- Keeps one miniature guide rail and its two carriages oiled between services.
- Rides in the gap between the carriages, which is 5.1 mm long. The carriages' oil holes open into it.
- Datum: the rail's seat. The slider is mounted on its side, so "up" here means away from the seat. The rail is 9 mm wide and 6.5 mm high. Each side has a ball track between 2.9 and 5.2 mm up, where the rail narrows to 7.4 mm.
- A flat ceiling moves along 10 mm above the seat. Oil is pressed in through a 2.5 mm hole in it, 4 mm beside the rail's middle.
- The channel floor is 1.5 mm above the seat on both sides of the rail. The carriages are 20 mm wide.
- Sliding speed 500 mm/s, with little drag allowed.
- Two rails per slider, 200 pieces a year.

The part has to store oil, pass it on by touch and give way to the rail. Felt does all three. It is cut by laser as a flat shape and soaked at the bench, so it needs no tool.

The pad straddles the rail. Its opening is 8.6 mm wide and 6.3 mm high, so it presses 0.2 mm on each side and on top. Two small ridges follow the ball tracks with the same squeeze, because oil on the rail's top alone wouldn't reach the balls.

The thickness is 5 mm, which fills the gap but leaves 0.1 mm, so the pad isn't pinched between the carriages. It reaches 10.2 mm up and is pressed against the ceiling, where the oil hole feeds it. Its feet end 0.5 mm above the channel floor, and its 19 mm width stays within the carriages' 20 mm.

The part in build123d (millimetres):

```python
"""Lubricating pad. Straddles a rail between its two carriages, presses on top and tracks, and wets the carriages' oil holes.

x runs across the rail from its middle, y up from the rail's seat, and z along the rail.
"""

from build123d import *

RAIL_W = 9
RAIL_H = 6.5
RAIL_WAIST = 7.4
RAIL_TRACK = (2.9, 3.8, 4.4, 5.2)
RUNNER_H = 10
RUNNER_GAP = 2
RUNNER_W = 20
PAD_T = 5
PAD_SQUEEZE = 0.2


def tracks(squeeze=0):
    """The ball track in each side of a rail, across it."""
    low, *waist, high = RAIL_TRACK
    with BuildSketch() as both:
        Polygon((RAIL_W / 2 + 1, low), (RAIL_W / 2 + 1, high), (RAIL_W / 2 - squeeze, high), *[(RAIL_WAIST / 2 - squeeze, z) for z in waist[::-1]],
                (RAIL_W / 2 - squeeze, low), align=None)
        mirror(about=Plane.YZ)
    return both.sketch


with BuildPart() as pad:
    with BuildSketch():
        with Locations((0, RUNNER_GAP)):
            Rectangle(RUNNER_W - 1, RUNNER_H - RUNNER_GAP + PAD_SQUEEZE, align=(Align.CENTER, Align.MIN))
        Rectangle(RAIL_W - 2 * PAD_SQUEEZE, RAIL_H - PAD_SQUEEZE, align=(Align.CENTER, Align.MIN), mode=Mode.SUBTRACT)
        add(tracks(PAD_SQUEEZE))
    extrude(amount=PAD_T)

result = pad.part
```
